A track unit's frame is cut in two so that it can be lengthened to tension the track, and pairs of this piece, one on each side, must join the halves stiffly under 135 N m of bending in the frame's plane; 480 are needed a year. Both halves end in struts 16 mm thick and 32 mm high; from the first half's end face the other's is 16 mm away, give or take 3 mm, with M6 bolts at -26 and +40 mm, 8 mm above and below mid-height. The bolts at +40 mm pass through slots in the second half's strut, which allow the 3 mm each way. The struts' lower edges are straight from 39 mm behind the first face to 59 mm ahead of it when the gap is shortest; beyond that the frame widens. A jack screw with a 10 mm hexagon head sits in the gap and must be reached by a spanner, while a wheel ends 46 mm behind the first face and an idler comes within 30 mm below mid-height.

Bolts alone would let the joint slip in their clearance, so each cheek is a channel that grips the struts by their edges. It is milled from 6061, 95 mm long and 44 mm high. The channel is 32.1 mm wide, a close fit on the struts, and 7.5 mm deep; two cheeks therefore close round a 16 mm strut with 1 mm left between their lips, and the bolts always clamp the strut.

A window 14 x 22 mm lets a spanner reach the jack screw. It lies at mid-height, where bending stress is lowest. The lips, 6 mm wide and 14.5 mm deep, carry most of the load there: a pair has about 152,000 mm⁴, so 135 N m gives 135,000 x 22 / 152,000 = 20 MPa. The cheek is symmetrical about mid-height, so one piece serves both sides.

The part in build123d (millimetres):

```python
"""Cheek. Two of them box in the struts of the frame's halves, arm (the first) and blade; the window lets a spanner reach the jack screw.

x runs from the track unit's axle toward the second half: the first half's end face lies at x = 150, the struts' mid-height at y = 5 and the frame's middle plane at z = 0.
"""

import math
from build123d import *

CLEAR = {3: 3.4, 4: 4.5, 5: 5.5, 6: 6.6, 8: 9, 10: 11}
FRAME = 16
STRUT = (-11, 21)
BLADE_END = 166
CHEEK, CHEEK_T, CHEEK_LIP = (113, 208), 15, 6
CHEEK_BOLTS = [(u, v) for u in (124, 190) for v in (-3, 13)]
DOWN = (0, 0, -1)


def level(points, z):
    return [(x, y, z) for x, y in points]


def closed(runs):
    """A face from arcs (start, middle, end) and points (point,), joined in turn by lines."""
    edges = []
    for run, after in zip(runs, runs[1:] + runs[:1]):
        if len(run) == 3:
            edges.append(Edge.make_three_point_arc(*run))
        if (after[0] - run[-1]).length > 1e-6:
            edges.append(Edge.make_line(run[-1], after[0]))
    face = Face(Wire(edges))
    return face if face.normal_at().Z > 0 else -face


def outline(*points, bevel=False):
    """A polygon; a third number rounds that corner, or chamfers it."""
    at, runs = [Vector(*p[:2]) for p in points], []
    for k, p in enumerate(points):
        a, b = (at[k - 1] - at[k]).normalized(), (at[(k + 1) % len(at)] - at[k]).normalized()
        half, r = math.acos(max(-1, min(1, a.dot(b)))) / 2, p[2] if len(p) > 2 else 0
        if not r:
            runs.append((at[k],))
        elif bevel:
            runs += [(at[k] + a * r,), (at[k] + b * r,)]
        else:
            runs.append((at[k] + a * r / math.tan(half), at[k] + (a + b).normalized() * (r / math.sin(half) - r), at[k] + b * r / math.tan(half)))
    return closed(runs)


def slab(x0, x1, y0, y1, r=0, bevel=False):
    return outline((x0, y0, r), (x1, y0, r), (x1, y1, r), (x0, y1, r), bevel=bevel)


def centred(w, h, r=0, at=(0, 0), bevel=False):
    return slab(at[0] - w / 2, at[0] + w / 2, at[1] - h / 2, at[1] + h / 2, r, bevel)


def pad(faces, z0, z1, on=Plane.XY, mode=Mode.ADD):
    with BuildSketch(on.offset(min(z0, z1))) as sketch:
        add(faces)
    extrude(sketch.sketch, amount=abs(z1 - z0), dir=on.z_dir, mode=mode)


def pocket(faces, z0, z1, on=Plane.XY):
    pad(faces, z0, z1, on, Mode.SUBTRACT)


def rim_edges(part, at, axis=Axis.Z):
    """The outer edges of the flat faces that lie at this height."""
    return [e for f in part.faces().filter_by(GeomType.PLANE).filter_by(axis) if abs(f.center().dot(axis.direction) - at) < 1e-4 for e in f.outer_wire().edges()]


def mouths(points, way):
    return Locations(*[Plane(p, z_dir=-Vector(way)).location for p in points])


def drill(points, d, depth, way=DOWN):
    with mouths(points, way):
        Cylinder(d / 2, depth, align=(Align.CENTER, Align.CENTER, Align.MAX), mode=Mode.SUBTRACT)


with BuildPart() as cheek:
    pad(slab(*CHEEK, STRUT[0] - CHEEK_LIP, STRUT[1] + CHEEK_LIP, 2), 0.5, CHEEK_T)
    chamfer(rim_edges(cheek, CHEEK_T), 1.5)
    pocket(slab(*CHEEK, STRUT[0] - 0.05, STRUT[1] + 0.05), 0, FRAME / 2)
    pocket(centred(14, 22, 4, (BLADE_END - 5, sum(STRUT) / 2)), 0, CHEEK_T)
    drill(level(CHEEK_BOLTS, CHEEK_T), CLEAR[6], CHEEK_T)

result = cheek.part
```
